The robot's shoulder and elbow joints are joined by a straight hollow link, and this note covers its middle part.

Datum is the end at the shoulder. The end pieces' shoulders stand 271 mm apart. Each end piece enters the link with a plug 84.9 mm across and 25 mm long. Each plug has a 4 mm locating hole, 8 mm from its shoulder. The two holes must end up on one line along the link, since they keep the shoulder and elbow axes parallel. A rubber collar made for a 90 mm outside covers the first 13 mm at each end.

At worst the link sees 200 N m of bending and about 40 N m of twist, reversing all day. Every kilogram here also loads the shoulder. The arm's wiring runs through the middle. The outside is in view and gets oil and alcohol. 300 a year.

Bending sets the section, and a thin round tube takes it with the least weight. I use drawn 6061-T6, 90 mm across with a 3 mm wall, 271 mm long. No tool is needed, only work on the ends.

A drawn bore isn't true enough for a bonded plug, so both ends are faced and bored to 85 mm. That leaves 0.1 mm on the diameter, a film of epoxy 0.05 mm thick, round the 84.9 mm plug. The seats are 26 mm deep, 1 mm more than the plug, so the shoulder always meets the tube's end. A 0.5 mm chamfer leads the plug in.

The wall in the seats is 2.5 mm, and that is the weak section: 200,000 / 14,600 = 14 MPa. Even three times that at the edge of a pin hole is far below what the alloy bears.

The two 4 mm pin holes, 8 mm from each end, are reamed in one jig. Their line, not the fitter's eye, then sets the two joints parallel.

The model, in CadQuery:

```python
"""Upper tube."""

import cadquery as cq

UPPER_ARM = 425
LEAD = 0.5  # lead-in chamfer
SUNK = 0.2  # a hole's cutter starts this far outside the round wall
BRANCH_X = 74
UPPER_D = 90
TUBE_WALL, LAP_WALL, LAP, SLEEVE_RIM = 3, 2.5, 25, 3
LAP_PIN, LAP_PIN_AT = (4, 6), 8  # pin's diameter and length, and its distance from the tube's end; the pins keep the shoulder and elbow axes parallel
UPPER_TUBE = UPPER_ARM - 2 * (BRANCH_X + SLEEVE_RIM)

d = UPPER_D
length = UPPER_TUBE

bore, seat, depth = d - 2 * TUBE_WALL, d - 2 * LAP_WALL, LAP + 1
tube = (
    cq.Workplane("XY")
    .circle(d / 2)
    .circle(bore / 2)
    .extrude(length)
    .faces("<Z")
    .workplane()
    .hole(seat, depth)
    .faces(">Z")
    .workplane()
    .hole(seat, depth)
    .faces("<Z or >Z")
    .edges(cq.selectors.RadiusNthSelector(0))
    .chamfer(LEAD)
)
pins = (
    cq.Workplane("YZ", origin=(-d / 2 - SUNK, 0, 0))
    .pushPoints([(0, LAP_PIN_AT), (0, length - LAP_PIN_AT)])
    .circle(LAP_PIN[0] / 2)
    .extrude(TUBE_WALL + 1 + SUNK)
)

result = tube.cut(pins)
```
